In this small vacuum pump the core of the induction motor's stator is also the middle of the frame. Sizes count from the motor's axis and mid-length.
- It is clamped between two end castings, whose faces stand at ±30 mm. Each has a register of 89 mm bore, 6 mm deep.
- Four tie bolts, 4.8 mm thick, pass outside it at a radius of 55.2 mm.
- The rotor is 53.4 mm in diameter and 70 mm long. The air gap is 0.3 mm.
- It takes a main and an auxiliary winding, each with four poles and 780 turns of 0.45 mm wire, plus slot insulation.
- The supply is 220 V, 50 Hz. The shaft takes up to 1.6 N m.
- The motor must shed heat to workshop air at up to 40 °C.
- We need 20,000 a year.

Alternating flux would heat a solid core, so this one is a stack of stamped 0.5 mm sheets of M400-50A. The sheets interlock, and four shallow grooves line them up.

Two windings with four poles each, at three slots a pole, make 24 slots. A slot holds 2 × 780/12 = 130 wires, or 21 mm² of copper in 56 mm². The rest is for insulation and the gaps between wires.

The teeth are 3.2 mm wide all the way, so no part of a tooth saturates first. Half a pole's flux turns through the ring behind them, which needs 6 × 3.2 × 2/π ÷ 2 = 6.1 mm. The ring has 8.4 mm over the middle 60 mm and 5.4 mm in the short spigots.

The middle is 95 mm across and open to the air, 5 mm clear of the tie bolts. The spigots are 88.96 mm across and 5 mm long. They are ground in one holding with the 54 mm bore, because the air gap is only 0.3 mm.

The model, in FreeCAD:

```python
"""Stator."""

import math

import FreeCAD as App
import Part
from FreeCAD import Vector

CYLINDER_X = 73.5
MOUTH_X = -43.5
REGISTER_D = 89
STATOR_D, STACK_L, NOTCH_W, NOTCH_ANGLE = 95, 70, 2, 28
STATOR_BORE = 54
SPIGOT_D = REGISTER_D - 0.04
SLOTS, SLOT_CENTRE, SLOT_R, SLOT_START, SLOT_MOUTH = 24, 36, 3.1, 28.2, 2

ORIGIN, Z = Vector(0, 0, 0), Vector(0, 0, 1)


def slot_outline(inset=0.0, start=SLOT_START):
    """A stator slot between teeth of even width."""
    r, a = SLOT_R - inset, math.radians(180 / SLOTS)
    neck = r / math.cos(a) - (SLOT_CENTRE - start) * math.tan(a)
    x, y = SLOT_CENTRE - r * math.sin(a), r * math.cos(a)
    end = Part.Arc(Vector(x, -y, 0), Vector(SLOT_CENTRE + r, 0, 0), Vector(x, y, 0))
    sides = Part.makePolygon([
        Vector(x, y, 0),
        Vector(start, neck, 0),
        Vector(start, -neck, 0),
        Vector(x, -y, 0),
    ])
    return Part.Face(Part.Wire([end.toShape()] + sides.Edges))


def centred_cylinder(radius, height):
    """A cylinder about Z, centred on the origin."""
    return Part.makeCylinder(radius, height, Vector(0, 0, -height / 2))


def polar(shape, count, start=0.0):
    """Copies of a shape spaced evenly about Z."""
    return [shape.rotated(ORIGIN, Z, start + i * 360 / count) for i in range(count)]


stock = 0.0

# The seam of the outer cylinder lies in a notch
stator = centred_cylinder(STATOR_D / 2, 2 * (CYLINDER_X + MOUTH_X))
stator = stator.rotated(ORIGIN, Z, NOTCH_ANGLE)
notch = centred_cylinder(NOTCH_W / 2, STACK_L)
notch = notch.translated(Vector(STATOR_D / 2 + NOTCH_W / 4, 0, 0))
stator = stator.cut(polar(notch, 4, NOTCH_ANGLE))
stator = stator.fuse(centred_cylinder(SPIGOT_D / 2 + stock, STACK_L)).removeSplitter()

stator = stator.cut(centred_cylinder(STATOR_BORE / 2 - stock, 2 * STACK_L))
slot = slot_outline().translated(Vector(0, 0, -STACK_L)).extrude(Vector(0, 0, 2 * STACK_L))
stator = stator.cut(polar(slot, SLOTS))
mouth = Part.makeBox(4, SLOT_MOUTH, 2 * STACK_L,
                     Vector(STATOR_BORE / 2 - 2, -SLOT_MOUTH / 2, -STACK_L))
stator = stator.cut(polar(mouth, SLOTS))

result = stator
Part.show(result)
```
